A drone's motor housing sits on top of a 40 mm arm tube, and this part grips the tube from below. Measured inward from the rotor's axis, the tube begins at 50 mm and is free up to 112 mm. The housing's ears lie flat at the level of the tube's axis and have clearance holes for M4 screws from above, at 61 and 95 mm and 28 mm to each side. One M3 screw, 58 mm in, must reach the tube's underside to keep the motor level. The rotor lifts with 147 N, which loads the pair of screws at 61 mm with 147 x 95 / 34 = about 410 N. Spray and rain reach it. Yearly need: 6,000.

Seen along the tube, the clamp has one constant section: half a ring with two ears. So it is extruded in 6063, sawn to length and drilled, and needs no mould. Anodising guards it against spray.

The ring's wall is 3 mm. The ears start 1 mm below the tube's axis, so a gap stays between them and the housing, and the screws squeeze the tube before the ears can meet. They are 6 mm thick, which gives each M4 thread over eight turns for about 205 N of lift plus its preload; no nuts are needed below.

A length of 54 mm, from 50 to 104 mm, reaches 9 mm or more past both pairs of screws. The levelling screw passes a 3.4 mm hole at the bottom of the ring.

The part in OpenSCAD (millimetres):

```openscad
// Pod clamp.

$fn = 96;

CLEAR_3 = 3.4;
TUBE_D = 40;
LINER_L = 16;
POD_NECK = -49;
SADDLE_END = -104;
SADDLE_WALL = 3;
SADDLE_EAR = 33;
SADDLE_GAP = 1;
SADDLE_SCREWS = [for (x = [-95, -61], y = [-28, 28]) [x, y]];
TUBE_END = POD_NECK - 1;
SADDLE_KEY = TUBE_END - LINER_L / 2;  // a screw that keeps the motor level
SADDLE_R = TUBE_D / 2 + SADDLE_WALL;
FILLET = 0.8;
eps = 0.01;

module pod_clamp_section() {
    // round the outer corners
    offset(r = FILLET) offset(delta = -FILLET)
    difference() {
        // round the inner corners, where the ears meet the saddle
        offset(r = -FILLET) offset(delta = FILLET)
        union() {
            circle(SADDLE_R);
            translate([-SADDLE_EAR, -SADDLE_GAP - 6])
                square([2 * SADDLE_EAR, 6]);
        }
        translate([-50, -SADDLE_GAP])
            square([100, 50]);
        circle(d = TUBE_D);
    }
}

difference() {
    translate([SADDLE_END, 0, 0])
        rotate([90, 0, 90])
            linear_extrude(TUBE_END - SADDLE_END)
                pod_clamp_section();

    // M4 screws through the ears, plain at their major diameter
    for (at = SADDLE_SCREWS)
        translate([at[0], at[1], -SADDLE_GAP - 8])
            cylinder(d = 4, h = 8 + eps);

    translate([SADDLE_KEY, 0, -SADDLE_R - eps])
        cylinder(d = CLEAR_3, h = 5 + eps);
}
```
